The outer side of a baggage cart's upright needs a cover that takes knocks from cases and door frames. It stands on the flat outer face, 44 mm wide, of an aluminium post, and also hides the edges of two 3 mm panels, which lie in front of and behind the post and end 0.6 mm short of that face. The post stands on a wider foot, which juts out almost 10 mm past the same face. From the post's lower end, M4 threads stand on the centre line at 108, 333 and 553 mm, for button-head screws 8 mm long, and a handhold begins at 603.3 mm. Two M8 button heads, 14 mm across and 4.4 mm high, stand out at 386.5 mm, 12.5 mm to either side of that line. The cart goes between a heated hall and a cold kerb, 0 to 40 °C. Make one design for both sides, 6,000 a year.

A plastic cover is the obvious choice for this shape, but its outer screws are 445 mm apart on an aluminium post. Over 20 K, ABS would move about 0.6 mm against the post, more than the 0.5 mm that the two screws' holes allow between them. A380 grows with the post and takes the knocks, so the rail is die cast and powder coated.

It is a shell with 3 mm walls, hollow over the M8 heads, 50 mm wide and about 603 mm long, and ends just under the handhold. Its depth falls from 19 mm near the foot to 11 mm at the top, with a raised pad low down. Sides lean 2° to leave the die, and the long edges are rounded.

Short screws need a seat close to the post. Three wells run down to a 3 mm floor, and their walls stiffen the shell. The rail is even about its centre line, so it fits left and right.

The part in CadQuery (millimetres):

```python
"""Side rail."""

import math
import cadquery as cq

FOOT_TOP = 212
PANEL_T = 3
POST_D = 44
RAIL_TOP, RAIL_SCREW_Z = 815, (320, 545, 765)
CLEAR = {3: 3.4, 4: 4.5, 5: 5.5, 6: 6.6, 8: 9}


def outline(y, z, width, length, r):
    """A rounded rectangle centred on (0, y) at height z."""
    a, b = width / 2, length / 2
    return (
        cq.Workplane("XY", origin=(0, y, z))
        .moveTo(r - a, -b)
        .lineTo(a - r, -b)
        .tangentArcPoint((r, r))
        .lineTo(a, b - r)
        .tangentArcPoint((-r, r))
        .lineTo(r - a, b)
        .tangentArcPoint((-r, -r))
        .lineTo(-a, r - b)
        .tangentArcPoint((r, -r))
        .close()
        .val()
    )


def lofted(*levels):
    """A solid through the outlines, straight from each to the next."""
    return cq.Workplane(obj=cq.Solid.makeLoft(list(levels), True))


UPRIGHT_HALF = POST_D / 2 + PANEL_T
RAIL_WELL = 3


def rail_body(wall):
    """x across the upright, y up, z outward from the post's face; the post's lower end, on its foot, is at y = 212."""
    bottom = FOOT_TOP + 0.3
    middle = (bottom + RAIL_TOP) / 2
    width, length = 2 * (UPRIGHT_HALF - wall), RAIL_TOP - bottom - 2 * wall
    draft = 25 * math.tan(math.radians(2))

    side = (
        cq.Workplane("YZ")
        .polyline([
            (200, -1),
            (200 + wall, 3 - wall),
            (234, 18.4 - wall),
            (292, 19 - wall),
            (RAIL_TOP + 5, 11 - wall),
            (RAIL_TOP + 5, -1),
        ])
        .close()
        .extrude(40, both=True)
        .edges(cq.selectors.NearestToPointSelector((0, 234, 18.4 - wall)))
        .fillet(40)
    )
    boss = lofted(
        outline(266, 14 - wall, 42 - 2 * wall, 66 - 2 * wall, 12 - wall),
        outline(271, 21.6 - wall, 28 - wall, 30 - wall, 8 - wall / 2),
    )
    return (
        lofted(
            outline(middle, 0, width, length, 2),
            outline(middle, 25, width - 2 * draft, length - 2 * draft, 2 - draft),
        )
        .intersect(side)
        .edges()
        .filter(
            lambda e: min(v.Z for v in e.Vertices()) > 1
            and abs(e.Center().x) > UPRIGHT_HALF - wall - 1.2
            and e.Length() > 5
        )
        .fillet(1.8 - wall / 4)
        .union(boss)
    )


screws = [(0, z) for z in RAIL_SCREW_Z]

pillars = (
    cq.Workplane("XY")
    .pushPoints(screws)
    .circle(13.4 / 2)
    .extrude(22, taper=-2)
    .intersect(rail_body(1))
)
head_bores = (
    cq.Workplane("XY", origin=(0, 0, RAIL_WELL))
    .pushPoints(screws)
    .circle(8.6 / 2)
    .extrude(25 - RAIL_WELL, taper=-2)
)
screw_holes = (
    cq.Workplane("XY", origin=(0, 0, -1))
    .pushPoints(screws)
    .circle(CLEAR[4] / 2)
    .extrude(RAIL_WELL + 2)
)

result = (
    rail_body(0)
    .cut(rail_body(RAIL_WELL))
    .union(pillars)
    .cut(head_bores)
    .cut(screw_holes)
)
```
